The upper of two plates that clamp a quadcopter's four 20 mm square arms. Two battery packs lie on it. Datum: the midpoint of the four arms, +y to the tail, in mm.

- Arms at 40° to the x axis, on M5 bolts at (±51.3, ±85.6) and (±81.2, ±110.6). Each pushes up with 371 N at its outer bolt and pulls down with 301 N at its inner one.
- M3 posts at (±14.5, -129), (±33.5, -61.5), (±33.5, 28.5), (±19, 105.5) and (±10, 161).
- A sensor mount on top, held by M2 screws at (±11, -82) and (±11, -96), with no nuts below.
- Two battery plugs, 10 x 20.8, pass upright at (±10.5, 113).
- A camera 19 wide tilts about y = -119, 8 below the plate, and swings up through its level.
- Four webbing straps, 20 x 1.3, hold the packs, two to each.
- Tail cables are tied down.
- An antenna socket at (0, 172), 4.5 below the plate, points up and back at 45°.
- 400 a year.

Bolt forces, small threads and a flat outline point to 3 mm 6061-T6 sheet, laser-cut and anodised. Three millimetres gives the M2 screws seven pitches of thread, so the mount needs no nuts.

Lobes 20.8 mm wide cover the arms and their bolts. Between them the plate narrows to 66 mm, and four triangular windows take out idle metal. The nose is notched 20 mm wide, back to y = -103, which leaves the camera 0.5 mm on each side.

The outer strap slots are 5 x 44 mm, so a 20 mm strap can shift by nearly 20 mm to suit the pack. The two middle slots are 10 mm wide, because each passes a strap from both packs. Narrow slots in the tail take cable ties, and a notch 4.5 mm deep in its rear edge clears the antenna. Two more slots, 9 x 27 mm, lie at the waist.

The plug openings are 10.7 x 21.6 mm. Only 1.55 mm remains between each and the nearest M3 hole, the thinnest web in the plate.

The part in build123d (millimetres):

```python
"""Top plate."""

import math
from build123d import *

PLATE_T = 3
ARM_ANGLE, ARM_OFFSET = 40, 42.5  # from the cross axis; where the arms' lines meet the centre line
ARM_BOLTS = (67, 106)
LOBE_END = 115.5
LOBE_HALF, LOBE_ROOT = 10.4, 77
WAIST_X, WAIST_Y = 33, 13
NOSE_Y, NOSE_X, NOTCH_X, NOTCH_Y = -134.5, 19.5, 10, -103
TAIL_Y, TAIL_X = 169.5, 19
M3_CLEAR = 3.2
M5_CLEAR = 5.3
NOSE_POST, TAIL_POST, PLUG_POST = (14.5, -129), (10, 161), (19, 105.5)
WAIST_POSTS = [(33.5, 28.5), (33.5, -61.5)]
SIDE_WINDOW = [(73.5, 90.5, 1.3), (42, 65.5, 5), (42, 43, 1.3)]  # x, y, corner radius
STRAP_SLOT_X, STRAP_SLOT_Y, STRAP_SLOT_L, STRAP_SLOT_W, MIDDLE_SLOT_W = 23.5, 44, 44, 5, 10
WAIST_SLOT_X, WAIST_SLOT_L, WAIST_SLOT_W = 17.5, 27, 9
TIE_SLOT_AT, TIE_SLOT_L, TIE_SLOT_W = (7, 139.5), 19, 2.5
XT90_AT = (10.5, 113)
XT90_SIZE = (10, 20.8, 21)
MOUNT_SCREWS = [(11, -82), (11, -96)]
ARMS = [(-1, 1), (-1, -1), (1, 1), (1, -1)]


def on_arm(along, across=0, sx=1, sy=1):
    """A point of the plan, given along an arm and across it toward the aircraft's flank."""
    a = math.radians(ARM_ANGLE)
    return sx * (along * math.cos(a) + across * math.sin(a)), sy * (ARM_OFFSET + along * math.sin(a) - across * math.cos(a))


def both_sides(*points):
    return [(sx * x, y) for x, y in points for sx in (-1, 1)]


def four_corners(x, y):
    return both_sides((x, -y), (x, y))


def rounded_polygon(corners):
    """A face through corners (x, y, radius)."""
    with BuildSketch(mode=Mode.PRIVATE) as shape:
        with BuildLine():
            Polyline(*[c[:2] for c in corners], close=True)
        make_face()
        for x, y, radius in corners:
            if radius:
                fillet(shape.vertices().sort_by_distance((x, y, 0))[0], radius)
    face = shape.face()
    return face if face.normal_at().Z > 0 else -face


def mirrored(half):
    return half + [(-x, y, r) for x, y, r in reversed(half)]


def in_quarters(corners):
    return [rounded_polygon([(sx * x, sy * y, r) for x, y, r in corners]) for sx, sy in ARMS]


BOLT_PLACES = [on_arm(s, 0, sx, sy) for sx, sy in ARMS for s in ARM_BOLTS]
POST_PLACES = both_sides(NOSE_POST, *WAIST_POSTS, TAIL_POST)


def flank(lobe_radius):
    """The outline that both plates share, from the front lobe through the waist to the rear lobe."""
    return [(*on_arm(LOBE_END, -LOBE_HALF, 1, -1), lobe_radius), (*on_arm(LOBE_END, LOBE_HALF, 1, -1), 2), (WAIST_X, -WAIST_Y, 20),
            (WAIST_X, WAIST_Y, 20), (*on_arm(LOBE_END, LOBE_HALF), 2), (*on_arm(LOBE_END, -LOBE_HALF), lobe_radius)]


nose = [(NOTCH_X, NOTCH_Y, 2), (NOTCH_X, NOSE_Y, 4.5), (NOSE_X, NOSE_Y, 4.5), (NOSE_X, -98, 9), (*on_arm(LOBE_ROOT, -LOBE_HALF, 1, -1), 10)]
tail = [(*on_arm(LOBE_ROOT + 2, -LOBE_HALF), 14), (36, 102.5, 16), (TAIL_X, 123, 14), (TAIL_X, 162, 6), (12.5, TAIL_Y, 3), (6.5, TAIL_Y, 1), (4.5, 165, 2)]
outline, windows = rounded_polygon(mirrored(nose + flank(7) + tail)), in_quarters(SIDE_WINDOW)
with BuildPart() as plate:
    with BuildSketch():
        add(outline)
        add(windows, mode=Mode.SUBTRACT)
        with Locations(*four_corners(STRAP_SLOT_X, STRAP_SLOT_Y)):
            SlotOverall(STRAP_SLOT_L, STRAP_SLOT_W, rotation=90, mode=Mode.SUBTRACT)
        with Locations((0, -STRAP_SLOT_Y), (0, STRAP_SLOT_Y)):
            RectangleRounded(MIDDLE_SLOT_W, STRAP_SLOT_L, 3, mode=Mode.SUBTRACT)
        with Locations(*both_sides((WAIST_SLOT_X, 0))):
            SlotOverall(WAIST_SLOT_L, WAIST_SLOT_W, rotation=90, mode=Mode.SUBTRACT)
        with Locations(*both_sides(TIE_SLOT_AT)):
            SlotOverall(TIE_SLOT_L, TIE_SLOT_W, rotation=90, mode=Mode.SUBTRACT)
        with Locations(*both_sides(XT90_AT)):
            RectangleRounded(XT90_SIZE[0] + 0.7, XT90_SIZE[1] + 0.8, 1.2, mode=Mode.SUBTRACT)
    extrude(amount=PLATE_T)
    for d, places in ((M5_CLEAR, BOLT_PLACES), (M3_CLEAR, POST_PLACES + both_sides(PLUG_POST)), (2, both_sides(*MOUNT_SCREWS))):  # the last are M2
        with Locations(*places):
            Hole(d / 2)

result = plate.part
```
